The user's hand moves this lever to command a small robot's elbow, and it must stay where it is left. It turns between two plates; the datum is its pivot, with z = 0 at 0.1 mm behind the front plate. That plate has a boss 15 mm across, reaching z = -1.9, with an 8 mm bore. The rear plate's face is at z = -7.3, with a round rebate 20.8 mm across and floor at z = -9.1.

A potentiometer shaft, 3.17 mm with a flat leaving 2.4 mm, comes through the boss to z = -5.3. It turns 270 degrees, and at mid-turn its flat faces outward along the link. A block between the plates, 15 mm from the pivot toward the link's middle, ends the swing, which must cover at least 180 degrees. Seen from the front, with the link's outward end to the right, the block's face is square to the link from its corner, 10 mm below the centreline, up to 1 mm below the centreline, and slants back from there by 31 degrees. A felt ring, 17 x 13 x 3 mm, against the rebate's floor gives about 11 N mm of friction. Indoor use, 100 a year.

The finger has to be light for the sake of the link's other pivot: that has a like felt, and link and finger held out level take 7 of its 11 N mm. On its own pivot the finger's weight makes under 1 N mm. It is PLA with two walls and 15% infill, 7 mm thick and about 44 mm from pivot to tip. A hollow in its lower edge, behind the tip, gives the hand a hold.

The front plate's boss sinks into a 15.5 mm recess, and a 7.7 mm journal standing in that recess runs in the boss's bore. A hard push, as at the stops, therefore goes into the plates and not into the sensor. The journal has 0.15 mm of play a side, and until that is taken up the sensor's shaft bears the hand's light force. The shaft's hole goes right through, with two crush ribs that press flat against flat, so no movement is lost.

A 20 mm hub at the back, 1.8 mm high, enters the rebate. The felt lies in its 2 mm groove and is squeezed to 2.3 mm.

The finger swings 258 degrees between its stops. The hole's flat is set so that the middle of this swing meets the middle of the sensor's 270, which leaves 6 degrees spare at each end.

CAD program (CadQuery, mm):

```python
"""Finger."""

from math import cos, radians, sin
import cadquery as cq

FIT = 0.15  # a side, where a printed pocket locates a part
PLAY = 0.25  # a side, round the front plate's boss
CRUSH, CRUSH_RIB_D = 0.15, 1.4  # by which each crush rib is tight, so that it takes up the scatter of a print
LEAD_IN = 0.4
LAYER = 0.2
POT_SHAFT_D = 3.17
POT_FLAT = 2.4
SHAFT_RIB_ANGLE = 125
BLADE_T, BLADE_W, RUB_GAP, FELT_GAP = 5, 20, 0.1, 0.3
BOSS_D, BOSS_H, JOURNAL_D, JOURNAL_PLAY, JOURNAL_LEAD = 15, 2, 8, 0.3, 0.3  # each pivot runs in a boss, which also seats the trimmer
LINK_ANGLE = 132.4  # from +x to the link's outward direction, with the finger as drawn; FINGER_RANGE turns the finger clockwise from there, seen from the front
LINK_GAP = FELT_GAP + BLADE_T + BOSS_H + RUB_GAP
FELT_D = 17
FELT_BORE = 13
FELT_SUNK = 2
FINGER_T, FINGER_HUB = LINK_GAP - RUB_GAP - FELT_GAP, 1.8
FINGER_BACK = [(-12.5, 2), (-16.5, 0.3), (-22.5, 0.4), (-29.5, 1.5), (-35, 0.4), (-39.8, -2.5), (-42.2, -6.7), (-42.4, -11.4), (-41, -14.5), (-38, -15.2), (-35.2, -12.3), (-31.2, -10.2), (-26.5, -9.9)]
FINGER_BELLY = [(-21.6, -12.6), (-15.7, -14.8), (-10.5, -14.9), (-3, -12.4)]
FINGER_ROOTS = (135, 298)
FINGER_RANGE = (-65, 193)
FINGER_FLAT = LINK_ANGLE + sum(FINGER_RANGE) / 2  # puts the middle of the finger's swing on the middle of the trimmer's 270 degrees


def polar(radius, angle, centre=(0, 0)):
    return (centre[0] + radius * cos(radians(angle)), centre[1] + radius * sin(radians(angle)))


def both_sides(point):
    return [(point[0], -point[1]), (point[0], point[1])]


def d_outline(play=0.0):
    """The section of a trimmer's shaft, its flat toward +x; the play is on the round side only."""
    return (
        cq.Sketch()
        .circle(POT_SHAFT_D / 2 + play)
        .push([(POT_FLAT, 0)])
        .rect(POT_SHAFT_D, 2 * POT_SHAFT_D, mode="s")
        .reset()
    )


def shaft_hole(depth):
    """The hole that is pressed on a trimmer's shaft, from its mouth at z = 0 downward; two crush ribs hold flat against flat."""
    section = (
        d_outline(FIT)
        .push(both_sides(polar((POT_SHAFT_D + CRUSH_RIB_D) / 2 - CRUSH, SHAFT_RIB_ANGLE)))
        .circle(CRUSH_RIB_D / 2, mode="s")
        .reset()
    )
    mouth = (
        cq.Workplane("XZ")
        .polyline([
            (0, 0),
            (POT_SHAFT_D / 2 + FIT + JOURNAL_LEAD, 0),
            (POT_FLAT - POT_SHAFT_D / 2 - FIT, -2 * LEAD_IN),
            (0, -2 * LEAD_IN),
        ])
        .close()
        .revolve(360, (0, 0), (0, 1))
    )
    return cq.Workplane("XY").placeSketch(section).extrude(-depth).union(mouth)


def journal(height):
    """The hub that runs in a boss, standing on z = 0."""
    return (
        cq.Workplane("XY")
        .circle((JOURNAL_D - JOURNAL_PLAY) / 2)
        .extrude(height)
        .faces(">Z")
        .edges()
        .chamfer(JOURNAL_LEAD)
    )


back_root, belly_root = (polar(BLADE_W / 2, angle) for angle in FINGER_ROOTS)

finger = (
    cq.Workplane("XY")
    .moveTo(*belly_root)
    .threePointArc(polar(BLADE_W / 2, (sum(FINGER_ROOTS) - 360) / 2), back_root)
    .spline(
        FINGER_BACK,
        tangents=[polar(1, FINGER_ROOTS[0] + 90), polar(1, -8)],
        scale=False,
        includeCurrent=True,
    )
    .spline(
        [*FINGER_BELLY, belly_root],
        tangents=[polar(1, -30), polar(1, FINGER_ROOTS[1] + 90)],
        scale=False,
        includeCurrent=True,
    )
    .close()
    .extrude(-FINGER_T)
    .faces(">Z")
    .edges()
    .chamfer(LEAD_IN)
)
finger = finger.union(cq.Workplane("XY", origin=(0, 0, -FINGER_T)).circle(BLADE_W / 2).extrude(-FINGER_HUB))

felt_groove = (
    cq.Workplane("XY", origin=(0, 0, -FINGER_T - FINGER_HUB))
    .circle(FELT_D / 2 + FIT)
    .circle(FELT_BORE / 2 - FIT)
    .extrude(FELT_SUNK)
)
boss_room = cq.Workplane("XY").circle(BOSS_D / 2 + PLAY).extrude(-BOSS_H - LAYER)  # room for the front plate's boss

result = (
    finger.cut(felt_groove)
    .cut(boss_room)
    .union(journal(BOSS_H + LAYER).translate((0, 0, -BOSS_H - LAYER)))
    .cut(shaft_hole(FINGER_T + FINGER_HUB).rotate((0, 0, 0), (0, 0, 1), FINGER_FLAT))
)
```
